This open tray holds the motor and gears of a toy's drive; 100,000 a year. Datum: the vertical steering axis (x = y = 0), floor z = 0.

- It stands on a flat roof at z = 23.9. A 9.2 mm sleeve rises through it on the axis. Two 2.2 mm screws come from below at (4.5, 14) and (−12, −2), and reach 5 mm in.
- Two 2.0 mm steel shafts turn at (−8.7, 5.0) and (−21.7, 12.6), with their feet at z = 25.4. Their largest gears are 25.7 and 23.2 mm across; no gear reaches below z = 31.0. A third gear, 15.7 mm across, turns on the steering axis from z = 31.5 to 34.7.
- At a stall the first shaft carries 16 N at z = 33.
- The motor is 20 mm wide, 15 high and 25 long. Its axis is level along x, at y = 12.6, z = 45.3; its face is at x = −4.
- A lid closes it at z = 45.3 with two 2.2 mm screws. The shafts' upper ends turn in the lid.
- Cell tubes, 30.4 mm across, stand behind at (±14.6, 42).

The shafts turn directly in the tray, so I mould it in acetal. It runs well against greased steel, and no bushes are needed.

Each shaft has a pillar 4.6 mm across with a 2.15 mm bore, 5.2 mm deep. It ends at z = 30.6, just under the lowest gear, which puts the bearing as near the load as it can be. Even with the whole 16 N on it the pressure is 16 / (2 × 5.2) = 1.5 MPa. The floor closes the bore and carries the shaft's foot.

The wall, 1.5 mm thick, follows the gears with at least 0.4 mm to spare and passes in front of the cell tubes. A 9.3 mm hole centres the tray on the sleeve, so the gear centres don't depend on the screws.

Two ribs cradle the motor's flat underside at z = 37.8, and a post meets its face. Two ears outside the wall take the lid's screws, clear of the gears.

The part in FreeCAD (millimetres):

```python
"""Gearbox. A tray that stands on the flat roof, round the steering sleeve."""

import math
import FreeCAD as App
import Part
from FreeCAD import Vector

THIN = 1.5  # wall of the inner parts
DRAFT, RIB_DRAFT = 1.0, 0.6  # degrees
PLAY = 0.2  # between moulded parts that run
GEAR_PLAY = 0.15  # in the bearings that keep the gears' centres
SEAT = 0.05  # on each side of the sleeve
PILOT = 1.7
BOSS = 4.4
SHAFT_D = 2.0
WELL_ROOF = 22.4
HUB_TOP = 31.2
SLEEVE_D = 9.2
END_PLAY = 0.1
MODULE = 0.5
PINION_TEETH = 10
CLUSTER_TEETH = 50
OUTPUT_TEETH = 30
CENTRES = [MODULE * (PINION_TEETH + teeth) / 2 + 0.05 for teeth in (OUTPUT_TEETH, CLUSTER_TEETH)]  # a little wide, for moulded teeth
CENTRE_LINE = 150.0  # degrees from +x, on which the cluster gear and the crown gear stand
CLUSTER_AT, CROWN_AT = ((far * math.cos(math.radians(CENTRE_LINE)), far * math.sin(math.radians(CENTRE_LINE))) for far in (CENTRES[0], sum(CENTRES)))
GEARBOX_Z = WELL_ROOF + THIN
GEAR_Z = HUB_TOP + PLAY + END_PLAY
MOTOR_X, MOTOR_Y, MOTOR_Z = -4.0, CROWN_AT[1], 45.3
GEAR_SHAFT = (GEARBOX_Z + THIN, 23.2)  # foot and length of the two gear shafts
GEARBOX = [(-13.6, -9.9, 12), (9.9, -9.9, 6), (9.9, MOTOR_Y - 11.7), (22.7, MOTOR_Y - 11.7, 0.5), (22.7, MOTOR_Y + 11.7, 0.5), (-9, MOTOR_Y + 11.7), (-15, 26.3), (-35.5, 26.3, 13.5), (-35.5, 5.4, 13)]
GEARBOX_SCREWS, GEARBOX_EARS = [(4.5, 14.0), (-12.0, -2.0)], [((17.0, 1.5), (17.0, -2.5)), ((-31.0, 21.8), (-33.0, 25.4))]
MOTOR_SIZE = (20.0, 15.0, 25.0)


def rect(u0, u1, v0, v1):
    return [(u0, v0), (u1, v0), (u1, v1), (u0, v1)]


def outline(points, z, inset=0.0, taper=0.0):
    """A wire at height z through counterclockwise corners (u, v) or (u, v, radius), drawn in by inset and taper.

    Only outward corners may have a radius. The inset keeps small radii; the taper reduces every radius.
    """
    corners = []
    for before, here, after in zip([points[-1], *points], points, [*points[1:], points[0]]):
        p = Vector(here[0], here[1], z)
        u = (p - Vector(before[0], before[1], z)).normalize()
        v = (Vector(after[0], after[1], z) - p).normalize()
        turn = math.atan2(u.cross(v).z, u.dot(v))
        inward = Vector(-u.y - v.y, u.x + v.x, 0).normalize()
        p = p + inward * ((inset + taper) / math.cos(turn / 2))
        r = here[2] if len(here) > 2 else 0
        if r:
            r = max(r - inset, min(r, 1.3)) - taper
            run = r * math.tan(turn / 2)
            corners.append((p - u * run, p + inward * (r / math.cos(turn / 2) - r), p + v * run))
        else:
            corners.append((p,))
    edges = []
    for corner, following in zip(corners, [*corners[1:], corners[0]]):
        if len(corner) == 3:
            edges.append(Part.Arc(*corner).toShape())
        if (corner[-1] - following[0]).Length > 1e-6:
            edges.append(Part.LineSegment(corner[-1], following[0]).toShape())
    return Part.Wire(edges)


def narrowing(depth, draft):
    """How far a drafted side comes in over the depth."""
    return abs(depth) * math.tan(math.radians(draft))


def prism(z, points, depth, draft=DRAFT, inset=0.0):
    """The outline extruded from height z; it narrows by the draft as it goes."""
    return Part.makeLoft([outline(points, z, inset),
                          outline(points, z + depth, inset, narrowing(depth, draft))], True, True)


def slot(a, b, wide, z):
    """A wire with round ends about two points."""
    a, b = Vector(a[0], a[1], z), Vector(b[0], b[1], z)
    along = (b - a).normalize() * (wide / 2)
    across = Vector(-along.y, along.x, 0)
    return Part.Wire([Part.LineSegment(a - across, b - across).toShape(),
                      Part.Arc(b - across, b + along, b + across).toShape(),
                      Part.LineSegment(b + across, a + across).toShape(),
                      Part.Arc(a + across, a - along, a - across).toShape()])


def slot_prism(z, a, b, wide, depth, draft=DRAFT):
    return Part.makeLoft([slot(a, b, wide, z),
                          slot(a, b, wide - 2 * narrowing(depth, draft), z + depth)], True, True)


def pegs(d, points, z, height, draft=0.0):
    """Upright round pegs, which narrow upwards by the draft."""
    if draft:
        return [Part.makeCone(d / 2, d / 2 - narrowing(height, draft), height, Vector(u, v, z)) for u, v in points]
    return [Part.makeCylinder(d / 2, height, Vector(u, v, z)) for u, v in points]


MOTOR_END = MOTOR_X + MOTOR_SIZE[2]


def tag_window(side):
    """The motor's end cap and tags look out through the joint of gearbox (-1) and lid (1)."""
    return prism(MOTOR_Z, rect(MOTOR_END - 1, MOTOR_END + 2.5, MOTOR_Y - 8.2, MOTOR_Y + 8.2), side * 5.3)


floor, belly = GEARBOX_Z + THIN, MOTOR_Z - MOTOR_SIZE[1] / 2

box = prism(MOTOR_Z, GEARBOX, GEARBOX_Z - MOTOR_Z, RIB_DRAFT)
box = box.multiFuse([slot_prism(MOTOR_Z, *ear, BOSS + 0.2, -6) for ear in GEARBOX_EARS]).removeSplitter()
box = box.cut(prism(MOTOR_Z, GEARBOX, floor - MOTOR_Z, RIB_DRAFT, THIN))

inside = pegs(4.6, [CLUSTER_AT, CROWN_AT], floor, GEAR_Z - 0.9 - floor)
inside += pegs(BOSS, GEARBOX_SCREWS, floor, 4.5, DRAFT)
# the motor's cradle, and the post that its face meets
inside += [prism(floor, rect(x - 0.7, x + 0.7, MOTOR_Y - 10.6, MOTOR_Y + 10.6), belly - floor) for x in (11, 18)]
inside.append(prism(floor, rect(MOTOR_X - 1.7, MOTOR_X, MOTOR_Y + 6.2, MOTOR_Y + 10.6), MOTOR_Z - floor, RIB_DRAFT))
box = box.multiFuse(inside).removeSplitter()

holes = [tag_window(-1)]
holes += pegs(SLEEVE_D + 2 * SEAT, [(0, 0)], GEARBOX_Z, THIN)
holes += pegs(SHAFT_D + GEAR_PLAY, [CLUSTER_AT, CROWN_AT], GEAR_SHAFT[0], GEAR_Z - GEAR_SHAFT[0])
holes += pegs(PILOT + 0.05, GEARBOX_SCREWS, GEARBOX_Z, 7, RIB_DRAFT)
holes += pegs(PILOT, [ear[1] for ear in GEARBOX_EARS], MOTOR_Z - 6, 6)
for hole in holes:
    box = box.cut(hole)

result = box.removeSplitter()
Part.show(result)
```
